The lower run of an energy chain must lie straight and quiet above a gantry's beams. Lengths count from the gantry's middle, widths from the chain's centre line, heights from the top of two support brackets.

- Chain: 73 mm wide, 35 mm high, side plates 8 mm thick; its underside runs at 11 mm. Links must find their way in as the chain rolls down.
- Support brackets at 275 mm left and right, with M5 threads 12.5 mm behind and 15.5 mm ahead of the centre line.
- The chain's fixed end is held by four M5 screws through this part, at 291 and 308 mm right, 22 mm to each side. A spacer 57 mm wide lies under it.
- A moving mast passes 44.5 mm ahead; a holder on it passes at 50 mm height.
- Chain and lines weigh under 20 N. Length up to 700 mm.
- 150 a year.

A constant section with thin walls, about 100 m of it a year, suits an extrusion in 6063-T6. It is sawn to 650 mm and drilled; no bending or welding is needed.

The chain rests on two ledges, 11 mm high and 9.5 wide, right under its side plates. They are hollow, with walls of about 2 mm, to save metal and keep the section even. Between them 58.4 mm stay free for the 57 mm spacer and all the screws, which pass a 2 mm floor.

The side walls are 1.8 mm thick and 30 mm high, so they cover 19 mm of the chain's height. They leave it 2.2 mm on each side, and over their top 5 mm they open by another 1 mm to lead the links in. The widest point is a small foot, 42.5 mm from the centre line, which the mast passes with 2 mm to spare.

The model, in CadQuery:

```python
"""Trough."""

import cadquery as cq

G18 = 9.728  # pipe thread G1/8, ISO 228
THREAD = {3: (0.5, 2.5, 3.4, 6), 4: (0.7, 3.3, 4.5, 7.5), 5: (0.8, 4.2, 5.5, 9.5), 6: (1, 5, 6.6, 11), 8: (1.25, 6.8, 9, 15), G18: (0.907, 8.8), 10: (1, 9), 12: (1, 11), 16: (1, 15)}
UPRIGHT_X = (-275, 275)
BARREL_L = 650
CHAIN_Y = -32.5
FIXED_PIVOT = 253
BRACKET_SCREWS = [(x, y) for x in (38, 55) for y in (-22, 22)]
TROUGH_W = 81
TROUGH_H = 30
TROUGH_WALL = 1.8
TROUGH_FLOOR = 2
LEDGE_W = 9.5
LEDGE_H = 11
TROUGH_FLARE = (1, 5)  # leads the links in; they have 2.2 to each side
TROUGH_SCREW_Y = (-20, -48)


def trough_section():
    half, inner = TROUGH_W / 2, TROUGH_W / 2 - TROUGH_WALL
    side = [(half + 2, 0), (half + 2, 2), (half, 2), (half, TROUGH_H), (inner + TROUGH_FLARE[0], TROUGH_H), (inner, TROUGH_H - TROUGH_FLARE[1]),
            (inner, LEDGE_H), (inner - LEDGE_W, LEDGE_H), (inner - LEDGE_W, TROUGH_FLOOR)]
    hollow_w, hollow_h = LEDGE_W - 2, LEDGE_H - 4.2
    hollow_y, hollow_z = inner - hollow_w / 2, 2.2 + hollow_h / 2
    return (
        cq.Workplane("YZ")
        .polyline(side + [(-y, z) for y, z in reversed(side)])
        .close()
        .pushPoints([(-hollow_y, hollow_z), (hollow_y, hollow_z)])
        .rect(hollow_w, hollow_h)
    )


screws = [(x, y - CHAIN_Y) for x in UPRIGHT_X for y in TROUGH_SCREW_Y]
holes = (
    cq.Workplane("XY")
    .pushPoints(screws + [(FIXED_PIVOT + x, y) for x, y in BRACKET_SCREWS])
    .circle(THREAD[5][2] / 2)
    .extrude(TROUGH_FLOOR)
)

result = trough_section().extrude(BARREL_L / 2, both=True).cut(holes)
```
